- Right wall of a quadcopter's camera cage; 150 a year, outdoors.
- Datum: y aft, z up; the inner face is 11 mm from the centreline.
- Deck: top z = 18.5, front edge y = −110. M3 screws rise at y = −104 and −96.5, 2.5 mm from the inner face.
- Cross posts to the left wall: 3.5 mm (M2), 25 long, at (−137, 30) and (−125, 58); 5 mm (M3), 22 long, at (−114.5, 54.8) and (−101.5, 52.5).
- Flight camera: M2 side screw near (−119, 38), to slide and tilt.
- Backbone: end radius 4.2 mm round the last post, inner face 12.5 mm from the centreline, lowered from above.
- Bumper peg: 2.1 mm at (−139.3, 33.3), 1 mm long.
- Cover: M3 screw from outside at (−109, 24.2).
- An antenna holder is screwed against the outside at (−125, 58). Its pilot there is 3.7 mm, 1.8 mm long; its key stands 2.5 mm deep in the wall's outside pocket, below z = 33.5.
- Load: 7.5 N from an action camera, 78 mm above the deck.

The deck screws enter from below, so the plate needs threads in its edge. That calls for metal, and 5 mm of 7075-T6 leaves 1 mm beside each M3 thread. The load puts 7.5 × 78 / 7.5 = 78 N on a foot screw; 6.5 mm of engaged thread takes it easily.

I mill it from flat bar. An outside pocket leaves a 2 mm web inside a full-depth rim, and a window removes more weight.

Four slots, 2.3 mm wide and sloping 20°, let the camera screw move. With the antenna holder on, its key blocks the lower two and its flange covers the screw's head in the upper two, so the holder comes off, by its one screw, to slide or tilt the camera. An M2 head bears 0.75 mm on each side. The slots are bevelled on the inner face.

The 25 mm posts sit 1.5 mm deep in the wall, which locates them and sets the 22 mm gap. At the backbone the plate is cut to 1.45 mm, forming a cradle with a lead-in. Clear anodising protects it outdoors.

The model, in CadQuery:

```python
"""Right camera plate."""

import cadquery as cq

BELLY = 5
BOTTOM_T, ARM_T, MIDDLE_T = 3, 8, 2.5
ARM_Z = BELLY + BOTTOM_T
PAD_Z = ARM_Z + ARM_T
DECK = PAD_Z + MIDDLE_T
M2_CLEAR = 2.2
M3_CLEAR = 3.2
M3_TAP_DRILL = 2.5
M2_POST_D = 3.5
FIT = 0.1  # between routed pieces that key into each other
INSIDE_R = 1.8  # inside corners, for a 3 mm cutter
LEAD_IN = 0.3
NOSE_Y = -110
CAGE_GAP, CAGE_T, CAGE_WEB = 22, 5, 2
CAGE_X = CAGE_GAP / 2
CAGE_POST_L = 25
POST_SEAT_D, POST_SEAT, HEAD_SEAT_D, HEAD_SEAT = M2_POST_D + 0.1, (CAGE_POST_L - CAGE_GAP) / 2, 4, 1.8
CAGE_POSTS = [(-137, 30), (-125, 58)]
MOUNT_POST = (-114.5, 54.8)
CAGE_FEET_Y = (-104, -96.5)
CANOPY_SCREW = (-109, 24.2)
FOOT_THREAD, FOOT_DRILL = 7.5, 9.5
TOE_Y, LUG_TOP = NOSE_Y - INSIDE_R - 0.2, 56.7
CAGE_OUTLINE = [(-140.3, 26.5, 2.5), (-126, 25.5, 6), (-121, PAD_Z, 1), (TOE_Y, PAD_Z, 0.5), (TOE_Y, DECK, INSIDE_R), (-93, DECK, 0.5), (-93, 30, 2),
                (-108, 33, 3), (-108, 43.5, 3), (-97.3, 45.5, 2), (-97.3, LUG_TOP, 3), (-110.3, LUG_TOP, INSIDE_R), (-111, 60, 1.2), (-118, 60, 5), (-121, 61.2, 5),
                (-128.5, 61.2, 2), (-137.5, 54.5, 2), (-142.5, 36.5, 2)]
CAGE_POCKET = [(-140.6, 34.6, INSIDE_R), (-133.7, 33.7, 2), (-132.5, 28, INSIDE_R), (-124, 26.2, 3), (-118, 22.5, 2), (-113, 26, 2), (-111, 34, 3),
               (-110.6, 50, 3), (-110.6, 58.3, 3.5), (-119, 58.3, 2), (-122, 54.6, 2), (-129, 54.6, 2), (-131.5, 56.3, INSIDE_R), (-135.5, 53.2, 2)]
CAGE_WINDOW = [(-133.4, 53.2, 2), (-126, 53.2, 2), (-118.8, 45.2, INSIDE_R), (-130.3, 31.5, INSIDE_R), (-133.4, 34.5, 2)]
LATTICE = [((-123.7, 29.1), 9.5), ((-119.7, 33), 12), ((-117.5, 37.6), 9), ((-115.3, 42.2), 5.5)]  # centre and length at the mouth
LATTICE_W, LATTICE_MOUTH, LATTICE_TILT = 2.3, 3.8, -20  # slots for the flight camera's M2 screws, bevelled on the inner face
LATTICE_BEVEL = (LATTICE_MOUTH - LATTICE_W) / 2
SPINE_GAP = 25
SPINE_R = 4.2
SPINE_X = SPINE_GAP / 2
SPINE_FRONT = (-101.5, 52.5)
SPINE_SEAT_X = SPINE_X - FIT / 2  # outer face of the lug, over which the backbone slides down
CRADLE_Y, CRADLE_Z, CRADLE_SIZE = SPINE_FRONT[0] - SPINE_R - FIT, SPINE_FRONT[1] - SPINE_R, 13
CRADLE = [(CRADLE_Y, CRADLE_Z, SPINE_R), (CRADLE_Y + CRADLE_SIZE, CRADLE_Z, INSIDE_R), (CRADLE_Y + CRADLE_SIZE, CRADLE_Z + CRADLE_SIZE, INSIDE_R),
          (CRADLE_Y, CRADLE_Z + CRADLE_SIZE, INSIDE_R)]
LUG_LEAD_IN, LUG_LEAD_Y = 0.4, -102.5
BUMPER_KEY, KEY_SEAT_D, KEY_SEAT = (-139.3, 33.3), 2.5, 1.2  # pegs that stop the bumper turning


def outline(corners):
    """A face through corners (u, v, radius)."""
    points = [c[:2] for c in corners]
    shape = cq.Sketch().polygon([*points, points[0]])
    for u, v, radius in corners:
        shape = shape.vertices(cq.selectors.NearestToPointSelector((u, v, 0))).fillet(radius).reset()
    return shape


def prism(corners, x=0):
    return cq.Workplane("YZ", origin=(x, 0, 0)).placeSketch(outline(corners)).extrude(CAGE_T)


def holes(places, diameter, depth=CAGE_T, x=0):
    return cq.Workplane("YZ", origin=(x, 0, 0)).pushPoints(places).circle(diameter / 2).extrude(depth)


def make_left_camera_plate():
    """x runs outward from the inner face."""
    lug_t = SPINE_SEAT_X - CAGE_X
    plate = prism(CAGE_OUTLINE).faces("|X").edges().chamfer(LEAD_IN)

    for centre, length in LATTICE:
        slot = (
            cq.Workplane("YZ")
            .pushPoints([centre])
            .slot2D(length - LATTICE_MOUTH + LATTICE_W, LATTICE_W, LATTICE_TILT)
            .extrude(CAGE_T)
        )
        plate = plate.cut(slot)
    mouths = [edge for wire in plate.faces("<X").val().innerWires() for edge in wire.Edges()]
    plate = plate.newObject(mouths).chamfer(LATTICE_BEVEL)

    plate = (
        plate.cut(prism(CAGE_WINDOW))
        .cut(holes(CAGE_POSTS, M2_CLEAR))
        .cut(holes([MOUNT_POST, SPINE_FRONT], M3_CLEAR))
        .cut(holes([CANOPY_SCREW], 3))  # M3
        .cut(prism(CAGE_POCKET, CAGE_WEB))
        .cut(prism(CRADLE, lug_t))  # cradle for the backbone
    )
    lead_in = (  # its lead-in
        cq.Workplane("XZ", origin=(0, LUG_LEAD_Y, 0))
        .pushPoints([(lug_t, LUG_TOP)])
        .polygon(4, 2 * LUG_LEAD_IN)
        .extrude(-CRADLE_SIZE)
    )
    plate = plate.cut(lead_in)

    plate = (  # seats of the standoffs
        plate.copyWorkplane(cq.Workplane("ZY"))
        .pushPoints([(z, y) for y, z in CAGE_POSTS])
        .cskHole(POST_SEAT_D, POST_SEAT_D + 2 * LEAD_IN, 90, depth=POST_SEAT)
    )
    plate = plate.cut(holes([BUMPER_KEY], KEY_SEAT_D, KEY_SEAT))
    # sink the screws' heads; on the right plate the upper seat takes the antenna holder's pilot
    plate = plate.cut(holes(CAGE_POSTS, HEAD_SEAT_D, -HEAD_SEAT, CAGE_T))

    feet = cq.Workplane("XY", origin=(CAGE_T / 2, 0, DECK)).pushPoints([(0, y) for y in CAGE_FEET_Y])
    return (
        plate.cut(feet.circle(1.5).extrude(FOOT_THREAD, combine=False))  # M3
        .cut(feet.circle(M3_TAP_DRILL / 2).extrude(FOOT_DRILL, combine=False))
    )


result = make_left_camera_plate().mirror("YZ")
```
